Please design the standing pin on which a bevel gear turns inside a robot wrist. It enters through a wall with oil inside and dry air outside.

All distances run inward from the wall's outer seat, which is 39 mm across. The wall has a 20 mm bore, 13.5 mm long, and three M4 threads on a 29 mm circle. A 0.5 mm shim lies on the seat to set the gears. The gear's taper roller bearing, 30202 with a 15 mm bore, has its back face at 16.75 mm and extends inward from there.

The teeth load the pin with about 240 N, 22 mm beyond that back face. During assembly a 10 mm anvil must reach through to the gear's shaft; afterwards the way must be oil-tight. The pin must also come out from the dry side for a change of shim, leaving the bearing behind. Outside the seat there is 10 mm of height, closure included. Quantity: 1,500 a year.

The anvil decides the form: the pin has to be a tube. I turn it from tempered 42CrMo4 bar, drill it through at 10.5 mm and grind the seats.

A head 38 mm across and 4 mm thick takes the three M4 screws. The shank is 19.98 mm in the 20 mm bore and ends in a shoulder for the bearing's back face. The journal is 14.99 mm, so the bearing slides on and stays inside when the pin is drawn.

The outer 15 mm of the bore is threaded M12 x 1.5. A plug on a copper ring shuts it, and a screw in the same thread pulls the pin. A groove 2 mm wide and 1.2 mm deep holds an O-ring in the wall, with 2.8 mm of steel left between groove and thread.

The journal's wall is 2.2 mm. Its section modulus is 251 mm³, so bending is 240 × 22 / 251 = 21 MPa, far below what tempered steel bears.

The model, in CadQuery:

```python
"""Fixed pin. z runs inward, and the wall's outer seat lies at z = -45.5."""

import cadquery as cq

EDGE = 0.5  # lead-in on turned edges and bores
SLIP = 0.02
SLIDE = 0.01
SHIM = 0.5
SCREWS = {2: (0.4, 3.8, 1.5, 2.4), 2.5: (0.45, 4.5, 2, 2.9), 3: (0.5, 5.5, 2.5, 3.4), 4: (0.7, 7, 3, 4.5), 5: (0.8, 8.5, 4, 5.5), 6: (1, 10, 5, 6.6), 8: (1.25, 13, 6, 9)}

WHEEL_BEARING = (15, 35, 11.75, 10)
PIN_SEAT = 45.5
PIN_BORE = 20
PIN_SCREWS = (29, 3)  # pitch circle, count
BEVEL_CUP = -17
WHEEL_CONE_BACK = BEVEL_CUP - WHEEL_BEARING[2]
PIN_HEAD = PIN_SEAT + SHIM + 4
FIXED_PIN = (-PIN_HEAD, (38, -PIN_SEAT - SHIM), (PIN_BORE - SLIP, WHEEL_CONE_BACK), (15 - SLIDE, WHEEL_CONE_BACK + 10.5))
PIN_PLUG = (12, 1.5, 12, 17, 3, 6)
ANVIL_WAY_D = PIN_PLUG[0] - PIN_PLUG[1]  # behind its plug the pin is hollow, so that an anvil reaches the end of the gear's shaft
PULLER_THREAD = PIN_PLUG[2] + 2 * PIN_PLUG[1]  # depth of the plug's thread, in which a screw draws the pin out of the bearing from the dry side, to change shim or O-ring
O_RING_GROOVE = (1.2, 2)
PIN_RING_AT = -39

start, (head_d, head_end), (seat_d, seat_end), (cone_d, cone_end) = FIXED_PIN

pin = (
    cq.Workplane("XY", origin=(0, 0, start))
    .circle(head_d / 2)
    .extrude(head_end - start)
    .faces("<Z or >Z")
    .edges()
    .chamfer(EDGE)
    .faces(">Z")
    .workplane(origin=(0, 0, head_end))
    .circle(seat_d / 2)
    .extrude(seat_end - head_end)
    .faces(">Z")
    .edges()
    .chamfer(EDGE)
    .faces(">Z")
    .workplane(origin=(0, 0, seat_end))
    .circle(cone_d / 2)
    .extrude(cone_end - seat_end)
    .faces(">Z")
    .edges()
    .chamfer(EDGE)
)

o_ring_groove = (
    cq.Workplane("XY", origin=(0, 0, PIN_RING_AT - O_RING_GROOVE[1] / 2))
    .circle(PIN_BORE / 2)
    .circle(PIN_BORE / 2 - O_RING_GROOVE[0])
    .extrude(O_RING_GROOVE[1])
)

pin = (
    pin.cut(o_ring_groove)
    .faces(">Z")
    .workplane(origin=(0, 0, cone_end))
    .polarArray(PIN_SCREWS[0] / 2, 0, 360, PIN_SCREWS[1])
    .hole(SCREWS[4][3])
    .faces("<Z")
    .workplane(origin=(0, 0, -PIN_HEAD))
    .cboreHole(ANVIL_WAY_D, PIN_PLUG[0], PULLER_THREAD)
)

result = pin
```
